The hood of a fogger is a bent sheet shell, open at the ends. This is its front wall, and it also takes the front share of the load when two people lift the machine by the hood.

With y from the middle and z from the ground: the shell is 394 wide inside, its roof's underside is at z 799, and its upper corners have a 27 mm inside radius. The lower body ends at z 510.

Right behind the wall, two hoses pass a fixed tab at (164, 527) and (129.2, 556), in rubber grommets with a lip of 21 mm diameter that stands out into the wall's plane. The hood slides 7 mm forward and then lifts off over the hoses, which stay connected. The fixed deck offers two 5 mm holes at (±186, 526) to hook into; each carries 130 N upwards. Outdoor-like damp. 400 a year.

What shapes this wall is the way the hood comes off. The hoses can't pass closed holes, so each gets a slot that is open at the bottom: 24 wide, with a rounded top 12 mm above the hose's axis. That leaves 1.5 mm round the grommet's lip, and a tongue of about 11 mm between the slots.

The blank is flat 1 mm DC01, laser-cut, its outline matched to the shell's inside so that the corner can be welded and ground flush. It starts at z 510.5, half a millimetre above the lower body.

Two 4 mm holes at (±186, 526) take pressed-in M4 studs, put in before welding, which hook into the deck. At 130 N each, the sheet's bearing pressure is 130 ÷ (4 × 1) = 33 MPa. The studs also bend the sheet, because the deck's rim stands 1 mm behind it: 130 × 1.5 = 195 N·mm about the sheet's middle, which makes about 6 × 195 ÷ (2π × 2 × 1²) = 93 MPa round each stud. DC01 yields at 140 MPa or more, so it needs no doubling plate. Powder coat covers it all after welding.

CAD program (CadQuery, mm):

```python
"""Hood front."""

import cadquery as cq

SKIN = 1
LENGTH, HALF = 500, 198
LID_Z = 800
SEAM_Z = 510
SHOULDER_R, SEAM_GAP = 28, 0.5
INSIDE = HALF - SKIN
HOOD_SCREW_Z = 526
HOOD_STUDS = [(s * 186, HOOD_SCREW_Z) for s in (-1, 1)]
TUB_HALF = 110
FITTING_OUT = 18
SEAL_GAP = 1.2
WATER_Z = 527
FILL_Z = 556
FEED_Y = TUB_HALF + SEAL_GAP + FITTING_OUT
SUCTION_Y = 164
TAB_GROMMETS = [(SUCTION_Y, WATER_Z), (FEED_Y, FILL_Z)]


def arch(y, width, bottom, top, r):
    """A panel across the cabinet with round upper corners."""
    return (
        cq.Workplane("YZ", origin=(LENGTH, y, (bottom + top) / 2))
        .rect(width, top - bottom)
        .extrude(-SKIN)
        .edges("|X and >Z")
        .fillet(r)
    )


wall = arch(0, 2 * INSIDE, SEAM_Z + SEAM_GAP, LID_Z - SKIN, SHOULDER_R - SKIN)
for y, z in TAB_GROMMETS:  # open below, so that the hood lifts off over the hoses
    wall = wall.cut(arch(y, 24, SEAM_Z, z + 12, 11))

studs = cq.Workplane("YZ", origin=(LENGTH, 0, 0)).pushPoints(HOOD_STUDS).circle(4 / 2).extrude(-SKIN)

result = wall.cut(studs)
```
